To close a utility knife's handle over its blade, 500,000 of these halves are needed a year. From the screw axis on the joint (x to the tail, y to the spine, z outwards), the mating half, 153 × 32 mm with a 30° nose, has nose blocks ending at x −71.4 (above y 11.4) and x −59.3 (below y −10.4), undercut 2.2 mm with a roof 2.7 mm high there that falls 0.3 per mm forwards and 2° towards y 0, and a key 4 mm wide and 1.8 mm high at (50, 6). Inside, a blade 0.15 mm below the joint, flange tips 0.7 mm above it at y −10 and 10.5, a spring up to z 4.8 and a 5.8 × 3 mm button neck at x −36.1 slide 28 mm back; an M5 screw (pan head 9 × 3.3 mm) clamps it, a 4 mm hook at (61.8, −7.1) carries it, and 43 N pushes its nose outwards.

The push at the nose acts far ahead of the only screw, so the front needs its own hold. A tongue runs between the mate's blocks with seams 0.2 mm wide at the joint, which the draft of both halves opens to about 0.7 mm at the outside, and two lugs reach 1.8 mm under the blocks on matching ramps: sliding the half forward draws the nose shut. The lugs grow from the joint plane, so a plain two-part die casts them without side cores.

A380 aluminium with 2 mm walls keeps the half stiff and light. Two lengthwise lands end at the joint, 0.15 mm from the blade, and keep it in. Grooves 1.1 mm deep along the tongue clear the flange tips.

The screw seats on 4.5 mm of metal in a 13 mm boss, with its head sunk in a dished recess. The button's slot runs 2.2 mm further forward than the neck needs in use, so the half can slide back to unhook. A notch through the last cross rib takes the key with 0.15 mm a side and leaves it free lengthwise.

The model, in CadQuery:

```python
"""Cover half."""

import math
import cadquery as cq

BLADE_H = 18.9
EDGE_Y = -9.2
BACK_Y = EDGE_Y + BLADE_H
ROWS = [(-90, -12.1, 13.8, 5.5, 2.6), (-75, -13.5, 14.6, 6.4, 3), (-60, -14.7, 15.2, 7.1, 3.6), (-45, -15.6, 15.7, 7.6, 5),
        (-30, -16, 15.9, 7.9, 5.8), (-15, -15.8, 15.9, 8, 6), (0, -14.9, 15.7, 8, 6), (15, -13.6, 15.3, 8, 5.8),
        (30, -12.9, 14.8, 7.8, 5.4), (45, -12.9, 14, 7.4, 4.8), (60, -13.1, 12.7, 6.8, 4.2), (75, -13.2, 11, 6, 4)]
FORE, AFT, DEEP, CLEAR = ROWS[0][0], ROWS[-1][0], 9, 18  # x, x, z and y that lie outside the handle
NOSE_X, NOSE_SLOPE, NOSE_CORNER_Y, NOSE_EDGE_R = -78.5, math.tan(math.radians(30)), 13.5, 0.6
TAIL_X = 64
TAIL_SLOPE = math.tan(math.radians(32))
TAIL_EDGE_R = 1.8
RELIEF_X, RELIEF_Y, RELIEF_EDGE_R = (-43.4, -1.4), 15.1, 1.5  # the flat on the spine under the button
HANG_AT, HANG_D, HANG_MOUTH_D = (61.8, -7.1), 5, 6.3
DRAFT, OUTER_DRAFT = 3, 2
WALL, RIB, CORNER_R, ROOT_R = 2, 1.5, 0.9, 0.5
LAND_Y, CROSS_RIB_X = 5.2, (15, 33, 50)
BELLY_X, BELLY_Y, BELLY_DEPTH = (-45, -11), (-13.8, -12), 3.5  # cores out the belly wall
KEY_Y, KEY_W, KEY_H = 6, 4, 1.8  # aligns the tails on the last cross rib
HEAD_H = 3.3
SEAT_D, RECESS_D = 9.4, 11.5
SEAT_Z = 4.5
SEAT_BOSS_D = 13
SCREW_HOLE_D = 5.5
SHEET = 0.7
BEND_R = 1.05
PLAY = 0.1
TIP_PLAY = 0.4
TOP_BEND_Y = BACK_Y + PLAY - BEND_R
TOP_Y = TOP_BEND_Y + BEND_R + SHEET
LIP_Z = 0.7
LATCH_X = -32.5
NOTCH_W = 3.4
SETTINGS = (0, 8, 16, 28)  # how far the blade is drawn in: three cutting depths, and sheathed
STROKE = SETTINGS[-1]
LEAN = math.tan(math.radians(DRAFT))
RACK_X = (LATCH_X - NOTCH_W / 2, LATCH_X + STROKE + NOTCH_W / 2)  # the spring's end catches in the mating half between these; this half's room ends at the second
ROOF_Y = 12.4  # the cover's wall over the spring
SLOT_PLAY = (0.3, 1)  # ahead of the button's neck and behind it; pressed, it leans back, and the blade must still reach its sheathed place
NOSE_WALL = WALL * math.hypot(1, NOSE_SLOPE)
BLOCKS = [(-71.4, 11.4, 1), (-59.3, -10.4, -1)]
SEAM, SEAM_R = 0.2, 0.7
HOOK_L, HOOK_H, HOOK_SLOPE, HOOK_R = 2, 2.9, 0.3, 0.8  # the cover's lugs wedge under the blocks and draw the nose shut
BUTTON_X = -36.1
NECK_L = 5.8
NECK_W = 3


def nose(y, behind=0):
    """The point at height y on the slanted nose face, or so far behind it."""
    return NOSE_X + behind - NOSE_SLOPE * y, y


def tail(y, ahead=0):
    return TAIL_X - ahead - TAIL_SLOPE * y, y


def rounded(corners):
    """A face through corners (x, y) or (x, y, radius)."""
    clockwise = sum(a[0] * b[1] - b[0] * a[1] for a, b in zip(corners, corners[1:] + corners[:1])) < 0
    points = [cq.Vector(c[0], c[1], 0) for c in corners[::-1 if clockwise else 1]]
    face = cq.Face.makeFromWires(cq.Wire.makePolygon(points, close=True))
    for x, y, radius in (c for c in corners if len(c) == 3):
        corner = min(face.Vertices(), key=lambda v: math.hypot(v.X - x, v.Y - y))
        face = face.fillet2D(radius, [corner])
    return face


def patch(xs, ys, *radius):
    """A rectangle between two x and two y."""
    return rounded([(xs[i], ys[k], *radius) for i, k in ((0, 0), (1, 0), (1, 1), (0, 1))])


def turns(face):
    """The vertices at which the outline of a face turns sharply."""
    sharp = []
    for vertex in face.Vertices():
        ends = [edge.tangentAt(t) for edge in face.Edges() for t in (0, 1)
                if (edge.positionAt(t) - vertex.Center()).Length < 1e-3]
        if ends[0].cross(ends[-1]).Length > 0.01:
            sharp.append(vertex)
    return sharp


def drafted(face, depth, draft=DRAFT):
    """A face on the joint plane, drawn to a depth with draft."""
    return cq.Workplane("XY").add(face).extrude(depth, taper=draft)


def rims(solid):
    """The edges at which drafted walls meet the flowing form."""
    form = solid.faces("%BSPLINE").edges().vals()
    walls = [f for f in solid.faces("%PLANE or %CONE").vals() if abs(f.normalAt().z) < 0.5]
    return [e for f in walls for e in f.Edges() if any(e.isSame(other) for other in form)]


def skin(wall=0):
    """The flowing form of one half, before its ends are shaped; with a wall, the room in it."""
    sections = []
    for x, belly, spine, high, radius in ROWS:
        y0, y1, top = belly + wall, spine - wall, high - wall
        corners = [(y0 - LEAN, -1), (y1 + LEAN, -1), (y1 - LEAN * top, top, radius - wall), (y0 + LEAN * top, top, radius - wall)]
        plane = cq.Plane.named("YZ", (x, 0, 0))
        sections.append(rounded(corners).moved(cq.Location(plane)).outerWire())
    return cq.Workplane(obj=cq.Solid.makeLoft(sections))


def outer():
    """One half, solid, on the +z side of the joint, with its nose, tail and spine relief."""
    ends = rounded([(*nose(-NOSE_CORNER_Y), 2), (-56, -CLEAR), (39, -CLEAR), (*tail(-11.2), 5.8), (*tail(11.8), 13), (33, CLEAR),
                    (RELIEF_X[1] + 8, CLEAR), (RELIEF_X[1], RELIEF_Y, 3), (RELIEF_X[0], RELIEF_Y, 1), (RELIEF_X[0] - 3.5, CLEAR),
                    (-70, CLEAR), (*nose(NOSE_CORNER_Y), 1.6)])
    half = skin().intersect(drafted(ends.moved(cq.Location(cq.Vector(0, 0, -0.5))), DEEP + 1, OUTER_DRAFT))
    for xs, radius in (((FORE, -60), NOSE_EDGE_R), ((-50, 10), RELIEF_EDGE_R), ((45, AFT), TAIL_EDGE_R)):
        edges = [e for e in rims(half) if xs[0] <= e.Center().x <= xs[1]]
        half = half.newObject(edges).fillet(radius)
    return half.intersect(cq.Workplane("XY").box(200, 4 * CLEAR, 2 * DEEP, centered=(True, True, False)))


def flange_groove(end_x, face_y, side):
    """Room for a flange's tip along one edge of the cover's tongue"""
    return drafted(patch((FORE, end_x + 2 * WALL), (face_y, face_y - side * (WALL + 0.5))), LIP_Z + TIP_PLAY)


def button_slot(ahead=0):
    """This half's share of the slot. Its rear end takes a hard thumb off the spring; its front end runs on ahead, for unhooking"""
    ends = (BUTTON_X - NECK_L / 2 - SLOT_PLAY[0] - ahead, BUTTON_X + NECK_L / 2 + STROKE + SLOT_PLAY[1])
    return drafted(patch(ends, (TOP_Y - 1, CLEAR)), NECK_W / 2 + TIP_PLAY)


def shell(room, boss_d):
    """What both halves share: pockets between lands, cross ribs and bosses"""
    ahead, first, last, belly = WALL * math.hypot(1, TAIL_SLOPE), RACK_X[1] + RIB, CROSS_RIB_X[-1], BLOCKS[1][1]
    lands = [patch((FORE, RACK_X[1]), (y - RIB / 2, y + RIB / 2)) for y in (-LAND_Y, LAND_Y)]
    cross_ribs = [patch((x - RIB / 2, x + RIB / 2), (-CLEAR, CLEAR)) for x in CROSS_RIB_X]
    boss = cq.Face.makeFromWires(cq.Wire.makeCircle(boss_d / 2, cq.Vector(0, 0, 0), cq.Vector(0, 0, 1)))
    # boss of the hanging hole, tied into the tail
    hang_boss = cq.Face.makeFromWires(
        cq.Workplane("XY", origin=(HANG_AT[0] + 4, HANG_AT[1] - 2.5, 0))
        .slot2D(2 * math.hypot(4, 2.5) + HANG_D + 2 * WALL, HANG_D + 2 * WALL, math.degrees(math.atan2(-2.5, 4)))
        .val()
    )
    pockets = (
        room.fuse(
            patch((first, last), (-CLEAR, CLEAR)),
            rounded([(last, belly), tail(belly, ahead), (*tail(10.2, ahead), 4), (last, 11.2)]),
        )
        .cut(*lands, *cross_ribs, boss, hang_boss)
        .clean()
    )

    half = outer()
    inside = skin(WALL)
    for face in pockets.Faces():
        pocket = drafted(face.fillet2D(CORNER_R, turns(face)), DEEP - WALL).intersect(inside)
        half = half.cut(pocket.newObject(rims(pocket)).fillet(ROOT_R))
    hang_hole = cq.Solid.makeCone(HANG_D / 2, HANG_MOUTH_D / 2, DEEP - WALL, cq.Vector(*HANG_AT, 0), cq.Vector(0, 0, 1))
    return half.cut(drafted(patch(BELLY_X, BELLY_Y, 0.8), BELLY_DEPTH)).cut(cq.Workplane(obj=hang_hole))


def key_patch(length, width):
    x = CROSS_RIB_X[-1]
    return patch((x - length / 2, x + length / 2), (KEY_Y - width / 2, KEY_Y + width / 2))


def block_patch(end_x, face_y, side, grow=0):
    """The corner of the nose that a block takes."""
    x, y, out = end_x + grow, face_y - side * grow, side * (CLEAR + 3)
    return rounded([(FORE - 1, y), (x, y, SEAM_R + grow), (x, out), (FORE - 1, out)])


def hook(end_x, face_y, side):
    """The cover's lug under a nose block, a wedge that grows out of the tongue."""
    ramp = [(end_x + x, HOOK_H + HOOK_SLOPE * x) for x in (1.5, -HOOK_L)]
    profile = rounded([(ramp[1][0], -1), (ramp[0][0], -1), ramp[0], (*ramp[1], HOOK_R)])
    lug = (
        drafted(profile, CLEAR - abs(face_y) + 0.5, OUTER_DRAFT)
        .rotate((0, 0, 0), (1, 0, 0), 90)
        .translate((0, CLEAR, 0))
    )
    return lug if side > 0 else lug.mirror("XZ")


(spine_x, _, _), (belly_x, belly_y, _) = BLOCKS
room = rounded([nose(belly_y + WALL, NOSE_WALL), (belly_x + WALL, belly_y + WALL), (belly_x + WALL, belly_y), (RACK_X[1], belly_y),
                (RACK_X[1], ROOF_Y), (spine_x + WALL, ROOF_Y), (spine_x + WALL, BACK_Y), nose(BACK_Y, NOSE_WALL)])

# a tongue runs on between the nose blocks
plan = patch((FORE, AFT), (-CLEAR, CLEAR)).cut(*[block_patch(*block, SEAM) for block in BLOCKS])
outline = drafted(plan.Faces()[0], DEEP, OUTER_DRAFT)
for block in BLOCKS:
    outline = outline.union(hook(*block))

cover = shell(room, SEAT_BOSS_D).intersect(outline)
for block in BLOCKS:
    cover = cover.cut(flange_groove(*block))
cover = cover.cut(button_slot(HOOK_L + SEAM))
cover = cover.cut(drafted(key_patch(3 * RIB, KEY_W + 3 * PLAY), KEY_H + 3 * PLAY))

# clearance hole, and a dished recess for the screw's head
recess = rounded([(0, 0), (SCREW_HOLE_D / 2, 0), (SCREW_HOLE_D / 2 + 0.2, SEAT_Z), (SEAT_D / 2, SEAT_Z, 0.2),
                  (SEAT_D / 2 + 0.2, SEAT_Z + HEAD_H, 1.1), (RECESS_D / 2 + 0.5, SEAT_Z + HEAD_H + 0.3), (0, DEEP)])
cover = cover.cut(
    cq.Workplane("XZ").add(recess.moved(cq.Location(cq.Plane.named("XZ")))).revolve(360, (0, 0, 0), (0, 1, 0))
)

result = cover
```
